- Carries the end of a gas spring on a machine's hinged hood; one at each side of each hood.
- Datum: the hinge axis with the hood shut; y points back over the roof, z up.
- The hood's side flange is 2 mm steel. It runs from y -2 forward and from z -4 to -32; the arm lies on its inner face.
- The spring's M6 stud sits at y 70, z -40. The spring's line runs 10 mm inboard of the arm's inner face.
- The roof sheet begins at y 6, with its underside at z -6.
- Force: about 250 N when shut, with the spring pressed in by 90 mm, nearly along the arm; 200 N at 75° open, nearly square to it.
- Painted with the hood; 1,600 a year.

The stud lies behind the hinge, where the hood has no metal, so the arm is a cantilever from the hood's flange. It laps the flange by 95 mm for the weld. Its upper edge stays below the roof sheet and slopes down toward the stud.

Where it leaves the flange it is about 32 mm high. With the hood open, 200 N acts 72 mm away and gives 14 MPa. With it shut, the spring pushes with 250 N, 13 mm beside the plate's middle, and bends it sideways, with about 31 MPa at the stud's hole. Both are low; the thread settles the thickness. At 6 mm the M6 stud gets one diameter of engagement without a nut.

It is laser cut from S235, tapped, welded on and powder coated with the hood. Being flat, it fits both sides.

The part in CadQuery (millimetres):

```python
"""Hood arm. The hinge axis lies at y -338, z 1444; x = 0 is the middle of the plate's thickness."""

import cadquery as cq

TOP = 1440
HINGE_Y = 338
HINGE_Z = 1444

ARM_T = 6
STRUT_HOOD = (70 - HINGE_Y, HINGE_Z - 40)

y, z = STRUT_HOOD
corners = [
    (-HINGE_Y - 97, TOP - 8, 4),
    (-HINGE_Y - 97, TOP - 32, 4),
    (y + 10, z - 14, 8),
    (y + 10, z + 10, 8),
    (-HINGE_Y - 10, TOP - 8, 10),
]

arm = (
    cq.Workplane("YZ")
    .workplane(offset=-ARM_T / 2)
    .polyline([(u, v) for u, v, radius in corners])
    .close()
    .extrude(ARM_T)
)
for u, v, radius in corners:
    arm = arm.edges(cq.selectors.NearestToPointSelector((0, u, v))).fillet(radius)

arm = arm.faces(">X").workplane(origin=(0, y, z)).hole(6)

result = arm
```
